The welded base of a floor-standing laboratory furnace has a 5 mm deck on two lengthwise rails, 40 mm high, whose inner faces are 354 mm apart; it needs members between them that stop the deck sagging and the rails twisting. They lie against the deck's underside, centred 42.5, 230 and 610.5 mm from the base's left end: the first and last on the castor lines, the middle one under a wall of the control column. Allow for the whole furnace, 166 kg or 1,630 N, at the middle of one member with supports 394 mm apart; a skirt hides the first 50 mm below the deck, the furnace stands indoors, and 180 members are needed a year.

The member is a short beam between two rails, so it is a straight length of square tube in S235, sawn to 354 mm, welded in and powder coated with the base. At 40 x 40 mm it is as high as the rails, so one flat frame meets the deck, and it stays inside the 50 mm behind the skirt.

The wall is 3 mm. The whole furnace at mid-length gives 1,630 N x 394 mm / 4 = 160 N·m. At the vent hole the section modulus is about 4,300 mm³, so the stress is about 37 N/mm², far below the 235 N/mm² at which S235 yields.

Both ends butt against the rails, which would seal the tube. A 6 mm hole through the lower wall lets the air out as welding heats it. It faces the floor, so it can't be seen.

The model, in CadQuery:

```python
"""Cross rail. Origin at the tube's middle; z runs along the tube, from rail to rail, and y is up."""

import cadquery as cq

TUBE, TUBE_WALL = 40, 3  # frame under the deck
CASTOR_Y = 197
CROSS_RAIL_L = 2 * CASTOR_Y - TUBE
TUBE_VENT = 6


def box_tube(w, h, wall, length):
    bore = (
        cq.Workplane("XY")
        .box(w - 2 * wall, h - 2 * wall, length)
        .edges("|Z")
        .fillet(1)
    )
    return cq.Workplane("XY").box(w, h, length).edges("|Z").fillet(wall + 1).cut(bore)


result = (
    box_tube(TUBE, TUBE, TUBE_WALL, CROSS_RAIL_L)
    .faces("<Y")
    .workplane(origin=(0, 0, 0))
    .hole(TUBE_VENT, TUBE_WALL)  # vent for welding
)
```
